- A temperature sensor lies along the inside wall of a steam chamber, where lifted baskets could hit it. One skid on each side of it leads the baskets past. 1,200 a year.
- Datum: chamber wall, a stainless cylinder of 195.5 mm inner radius, and the height at which the sensor enters.
- Sensor: 2.5 mm sheath that runs 50 mm down from its entry. Its inward side stands 7.75 mm off the wall.
- Position: each skid stands upright on the wall, 5° round from the sensor.
- Baskets: 361 mm across, moved straight up and down by hand, at most 170 N with their ware. They must not catch in either direction.
- Bottom plate: a disc 380 mm across must also lift out past the skids. It can shift 5.5 mm toward the opposite wall.
- Surroundings: saturated steam and water up to 142 °C.

Height is squeezed from both sides. The sensor stands 7.75 mm off the wall, and the round basket bulges a little between the two skids. At 9 mm high, the skids hold a basket that leans on them about 1.2 mm away from the sheath. The 380 mm bottom plate then has to shift about 3.5 mm to pass, within the 5.5 mm it has; with skids over about 11 mm it could no longer come out level.

The full height runs for about 57 mm, from 3.6 mm above the sensor's entry to 3.6 mm below its tip. A ramp 30 mm long at each end, about 16° steep, leads the basket's edge over, on the way down and on the way up. The corners between ramps and crest are rounded to 10 mm so that wires slide over them.

Each skid is a flat piece of 3 mm stainless 304, cut by laser, tumbled to take off sharp edges, and welded to the wall by its straight edge. The same grade as the chamber resists the steam.

The model, in build123d:

```python
"""Sensor skid. One stands on each side of the chamber sensor, and leads the baskets past it."""

from build123d import *

SENSOR_L, SKID, SKID_T, SKID_RAMP = 50, 9, 3, 30

with BuildPart() as skid:
    with BuildSketch() as outline:
        Polygon((0, 5 + SKID_RAMP), (-0.5, 5 + SKID_RAMP), (-SKID, 5), (-SKID, -SENSOR_L - 5), (-0.5, -SENSOR_L - 5 - SKID_RAMP), (0, -SENSOR_L - 5 - SKID_RAMP), align=None)
        fillet(outline.vertices().group_by(Axis.X)[0], 10)
    extrude(amount=SKID_T)

result = skid.part
```
